Two of these hold a small radio and camera board, 18 x 21.6 mm and about 1 g, above an aircraft's main board, one near its front end and one near its rear. From the upper board's centre, the main board has a screw head 1.15 mm high at 9 mm to the right and 5.8 mm forward, and soldered wires, which rise about 1.6 mm, from 5.6 mm to the right at 8.6 mm forward. The boards may stand 2.5 mm apart at most. The upper one gives off 0.65 W, wants air beneath it, and is shaken by hard landings; 400,000 pieces a year.

Screws would need holes in the small upper board, while self-adhesive foam holds the board, insulates it and softens landings in one step. It is die cut from sheet.

The thickness is 2 mm. That clears the screw head by 0.85 mm and the wires by 0.4 mm, and stays within the 2.5 mm allowed.

Each piece is 9 mm long, so it ends 4.5 mm from the middle line and keeps 1.1 mm away from the centre of the first soldered wire. At 3 mm wide it gives 27 mm² of bond, ample for half a gram. Two narrow strips at the ends also leave most of the board's underside open to the air. Corners are rounded to 0.5 mm.

The model, in OpenSCAD:

```openscad
// Foam tape. x runs across the aircraft. The origin is the middle of the piece's underside,
// which lies on the main board 8.2 mm ahead of the upper board's centre, or 9 mm behind it.

$fn = 96;

TAPE_W = 3;
TAPE_L = 9;
TAPE_T = 2;
corner = 0.5;

module foam_tape() {
    linear_extrude(TAPE_T)
        offset(r = corner)
            square([TAPE_L - 2 * corner, TAPE_W - 2 * corner], center = true);
}

foam_tape();
```
